A crop-spraying drone carries 11 L of spray in a tank inside its body, and it must drain to an outlet on the centre line. Measured from the plate that it stands on, there is a clear space of 164 mm radius and 155 mm height, of which foam above needs 5 mm; the plate is solid out to 64 mm radius but for a 36 mm hole in the middle, and four saddles shaped to suit can support the tank between 96 and 150 mm. The filler neck needs a 72 mm hole in the top, 88 mm from the centre and 60° to the left of forward, the outlet fitting a 20 mm one, both are welded on, and the full tank has to stand 3 g and farm chemicals at 60 aircraft a year.

The space is barely larger than the volume, so the tank has to fill it: a plain drum of 162 mm radius and 150 mm height. With a 2.5 mm wall it holds about 11.2 L, which leaves little for thicker walls or baffles, and I fit none.

HDPE stands the chemicals and takes welded fittings. Rotational moulding makes the closed drum in one piece from a simple mould; the two holes are cut afterwards.

The floor is flat out to 60 mm and stands there on the solid part of the plate. From there it rises 8 mm to the edge, so the liquid runs inward and only a film stays on the flat middle. The saddles fill the wedge below. At 3 g the liquid weighs 11 x 9.81 x 3 = 324 N, and its pressure on the floor is only about 4 kPa. Edges are rounded to 16 mm, which keeps the moulded wall even and leaves no corner for residue.

CAD program (CadQuery, mm):

```python
"""Spray tank. x points forward and y left; the plate that it stands on is at z = FLOOR, 415."""

from math import cos, radians, sin
import cadquery as cq

BELLY = 410
SHELL = 2  # the body's skin, under the plate
BELLY_PLATE_T = 3
FLOOR = BELLY + SHELL + BELLY_PLATE_T
TANK_WALL = 2.5
TANK_R, TANK_TOP, TANK_EDGE_R, SUMP_R, SUMP_RISE = 162, 565, 16, 60, 8
BAY_TURN = 60  # the filler lies this way from the front
FILLER_X, FILLER_HOLE_D, OUTLET_D = 88, 72, 20


def polar(r, angle):
    return r * cos(radians(angle)), r * sin(radians(angle))


FILLER = polar(FILLER_X, BAY_TURN)


def holes(places, d, z0, z1):
    return cq.Workplane("XY", origin=(0, 0, z0)).pushPoints(places).circle(d / 2).extrude(z1 - z0)


def spray_form(wall=0):
    r, top, bottom = TANK_R - wall, TANK_TOP - wall, FLOOR + wall
    section = (
        cq.Sketch()
        .polygon([
            (0, bottom),
            (SUMP_R, bottom),
            (r, bottom + SUMP_RISE * (r - SUMP_R) / (TANK_R - SUMP_R)),
            (r, top),
            (0, top),
            (0, bottom),
        ])
        .vertices(">X")
        .fillet(TANK_EDGE_R - wall)
        .reset()
    )
    return cq.Workplane("XZ").placeSketch(section).revolve(360, (0, 0, 0), (0, 1, 0))


result = (
    spray_form()
    .cut(spray_form(TANK_WALL))
    .cut(holes([FILLER], FILLER_HOLE_D, TANK_TOP - 5, TANK_TOP + 1))
    .cut(holes([(0, 0)], OUTLET_D, FLOOR - 1, FLOOR + 5))
)
```
